An electric actuator raises the mower's deck by pushing this lever, which turns a cross bar. There is one on each side, so 800 a year. All positions are from the pivot axis, seen from the side.

- Pivot: a 12 mm pin in a flanged bush, 16 mm outside, 6 mm shank.
- Cross bar: 22 mm round tube, 16 mm ahead and 106 mm above.
- Actuator pin: M10 thread, 10 mm behind and 56 mm above. A 20 mm round boss stands on the lever's inboard face there and shares the thread.

The actuator pushes fore and aft, and its line lies 22 mm inboard of the lever's inboard face. It gives 1,500 N; a stump caught under the deck can raise that to 2,550 N, putting 113 N m into the bar with the deck at its lowest, where the push passes 44 mm from the pivot. Swing is about 30° in all. It works outdoors, in dirt.

The push is off to one side, and that decides the material. With a 6 mm plate, which suits the bush's shank, the actuator's line is 25 mm from mid-plate. At 2,550 N the plate twists by 64 N m. If the bar takes all of it, a 35 mm wide neck sees 64,000 / (0.3 × 35 × 36) = 169 MPa of shear. With 92 MPa of bending the equivalent stress is about 310 MPa. S235 would yield; S355 holds.

The outline is a tapering strap, 20 mm in radius round the pivot and 17 mm round the bar. A bulge on its rear edge gives the actuator pin 12 mm of metal from its centre.

It is laser-cut, with a 22.2 mm hole for the bar. After welding, the bush bore is reamed in line with the rest of the lever set, and the M10 thread is cut through boss and lever together.

CAD program (FreeCAD, mm):

```python
"""Outer lever. The origin is on the pivot axis; x points to the rear, y up, and z through the plate."""

import FreeCAD as App
import Part
from FreeCAD import Vector
from math import acos, atan2, cos, degrees, dist, radians, sin

HEAVY = 6  # plate thickness
BAR_AT = (-16, 106)
EYE_AT = (10, 56)
BAR_D = 22
BUSH_D = 16


def polar(r, angle, centre=(0, 0)):
    return Vector(centre[0] + r * cos(radians(angle)), centre[1] + r * sin(radians(angle)), 0)


def tangents(circles):
    """For circles (u, v, r) listed anticlockwise: the bearing at which a band leaves each for the next."""
    pairs = zip(circles, circles[1:] + circles[:1])
    return [degrees(atan2(b[1] - a[1], b[0] - a[0]) - acos((a[2] - b[2]) / dist(a[:2], b[:2]))) for a, b in pairs]


def band(circles):
    """The closed line of a band round these circles."""
    leaves = tangents(circles)
    edges = []
    for k, (circle, following) in enumerate(zip(circles, circles[1:] + circles[:1])):
        start, sweep = leaves[k - 1], (leaves[k] - leaves[k - 1]) % 360
        arc = [polar(circle[2], start + sweep * t, circle) for t in (0, 0.5, 1)]
        edges.append(Part.Arc(*arc).toShape())
        edges.append(Part.LineSegment(arc[2], polar(following[2], leaves[k], following)).toShape())
    return Part.Wire(edges)


def hull(*circles):
    return Part.Face(band(list(circles)))


def hole(d, at=(0, 0)):
    return Part.makeCylinder(d / 2, HEAVY + 2, Vector(at[0], at[1], -1))


lever = hull((0, 0, 20), (*BAR_AT, 17)).extrude(Vector(0, 0, HEAVY))
lever = lever.fuse(hull((0, 30, 14), (*EYE_AT, 12), (BAR_AT[0] / 2, 75, 12)).extrude(Vector(0, 0, HEAVY)))
lever = lever.removeSplitter()
lever = lever.cut(hole(BUSH_D))
lever = lever.cut(hole(BAR_D + 0.2, BAR_AT))
lever = lever.cut(hole(10, EYE_AT))

result = lever
Part.show(result)
```
